Purpose: hold an upright 16 mm oil pipe beside a lug on a grab's body, so that the hose below it cannot shake it loose.

Positions are from the body's axis, x outward, y sideways from the lug pair's middle plane. The lug's side face lies at y = 56 and reaches from the housing's wall at x = 354 to its front edge at x = 400. The pipe's axis is at (426, 90). A standard plastic clamp holds it: 42 mm long across the pipe, 30 mm high, with its seat 16.5 mm from the pipe's axis, on the side of the body. Two M6 screws, 26 mm apart, reach 8.5 mm beyond the seat.

Allow a tug of 0.5 kN from the hose, across the pipe. The air is damp and dirty. Left-hand and right-hand positions occur equally often; 480 pieces a year in all.

Between a lug's face and a clamp seat at right angles to it, I need a short arm with two threads in its end. A flat piece of 25 mm S355, laser cut, gives both: the clamp sits on the cut edge, and the M6 threads go into that edge, 12 mm deep, with room for the drill's point behind.

The seat is 42 mm long, as long as the clamp, and lies at x = 409.5. The root on the lug is 22 mm long, from x = 369.5 to 391.5. That leaves 15.5 mm to the housing and 8.5 mm to the lug's front edge for the weld.

The tug acts 57 mm from the root's middle: 500 × 57 / (25 × 22² / 6) = 14 MPa. The threads lie at half thickness, so the piece turns over to serve the opposite hand.

The model, in CadQuery:

```python
"""Lug stay."""

import cadquery as cq

M6 = (6, 1, 5)

EYE_GAP = 62
TOP_LUG_T = 25
PIPE_CLAMP_L = 42
PIPE_CLAMP_H = 16.5
PIPE_CLAMP_PITCH = 26
STAY_T = 25
STAY_THREAD_L = 12

DROP_FOOT = cq.Vector(426, 90)

root, front = EYE_GAP / 2 + TOP_LUG_T, DROP_FOOT.x - PIPE_CLAMP_H
near, far = DROP_FOOT.y - PIPE_CLAMP_L / 2, DROP_FOOT.y + PIPE_CLAMP_L / 2

stay = (
    cq.Workplane("XY")
    .polyline([
        (front - 40, root),
        (front - 18, root),
        (front, near),
        (front, far),
        (front - 18, far - 2.5),
        (front - 40, near),
    ])
    .close()
    .extrude(STAY_T / 2, both=True)
    # The threads for a pipe clamp, in a stay's edge.
    .copyWorkplane(cq.Workplane("YZ", origin=(front, DROP_FOOT.y, 0)))
    .pushPoints([(side * PIPE_CLAMP_PITCH / 2, 0) for side in (1, -1)])
    .cboreHole(M6[2], M6[0], STAY_THREAD_L, STAY_THREAD_L + 3 * M6[1])
)

result = stay
```
